Chips and coolant fall on a robot track beside machine tools, and its gear rack needs a roof. Five racks, each 1,000 mm long, lie end to end in the middle of a 5,500 mm space between two end plates.

Measured from the rack's back face, the tooth tips are 39 mm out. The top is flat. The rack can be drilled and tapped there in a line 12 mm from the back, but not into the teeth. Its own eight M8 screws are sunk in the same line, 125 mm apart and centred on its length, in bores 15 mm wide. Two 8 mm dowels lie on it too, 470 mm either side of the rack's middle.

The carriage runs over it all. Its underside passes 15.5 mm above the rack's top, and a guard on it passes 46 mm out from the rack's back. The pinion's teeth end 2 mm below the rack's top. Nothing may work loose into the mesh. We build 100 tracks a year.

A plain strip screwed to the rack's top does this, sawn from 45 × 10 flat bar. It starts 4 mm behind the rack's back and ends 2 mm past the tooth tips, which leaves 5 mm to the guard.

Its top is 5.5 mm below the carriage. A cap head of 5 mm would leave almost nothing, so the ten M5 screws, two to a rack, are countersunk flush. They sit 16 mm from the strip's inner edge, over the line where the rack can be tapped, and 375 mm either side of each rack's middle, halfway between two of its own screws. They go in with threadlocker, so that none works loose.

One length of 5,490 mm has no joints to leak and stays 5 mm clear of each end plate. It runs 245 mm past the last rack at both ends. At 10 mm thick that overhang sags only about 0.02 mm under its own weight. The sawn ends are broken by 0.3 mm.

CAD program (FreeCAD, mm):

```python
"""Rack cover.

x is taken from the track's centre line, with the rack's back at 456; y from the strip's middle, z up from the rack's top.
"""

import FreeCAD as App
import Part
from FreeCAD import Vector

LENGTH = 5500  # between the end plates
MODULE = 4
RACKS = 5
RACK_L = 1000
RACK_SIZE = 39
PITCH_X = 491
RACK_BACK = MODULE - RACK_SIZE  # from the pitch line
RACK_Y = [(i - (RACKS - 1) / 2) * RACK_L for i in range(RACKS)]
RACK_HOLE_X = RACK_BACK + 12
RACK_COVER_SCREWS = [(RACK_HOLE_X, y) for y in (-375, 375)]
STRIP_X0, STRIP_W, STRIP_T, STRIP_L = 452, 45, 10, LENGTH - 10
CLEAR = {4: 4.5, 5: 5.5, 6: 6.6, 8: 9, 10: 11, 12: 13.5, 16: 17.5, 20: 22}
SINK_D = {5: 11.2, 8: 17.9, 10: 22.4}  # ISO 10642
EDGE_BREAK = 0.3  # pieces too large to tumble have their cut edges broken with a flap disc before they are painted


def sunk_holes(shape, points, size, top, depth):
    down = Vector(0, 0, -1)
    sink_r = SINK_D[size] / 2
    tools = []
    for x, y in points:
        p = Vector(x, y, top)
        drill = Part.makeCylinder(CLEAR[size] / 2, depth, p, down)
        sink = Part.makeCone(sink_r, 0, sink_r, p, down)  # 90 degrees
        tools.append(drill.fuse(sink))
    return shape.cut(tools)


def break_edges(shape, faces):
    return shape.makeChamfer(EDGE_BREAK, [edge for face in faces for edge in face.Edges])


def on_racks(points):
    """Points of one rack, repeated for all, from the middle of the bed."""
    return [(PITCH_X + x, y0 + y) for y0 in RACK_Y for x, y in points]


cover = Part.makeBox(STRIP_W, STRIP_L, STRIP_T, Vector(STRIP_X0, -STRIP_L / 2, 0))
ends = [f for f in cover.Faces if abs(f.CenterOfMass.y) > STRIP_L / 2 - 0.01]
cover = break_edges(cover, ends)
cover = sunk_holes(cover, on_racks(RACK_COVER_SCREWS), 5, STRIP_T, STRIP_T)

result = cover
Part.show(result)
```
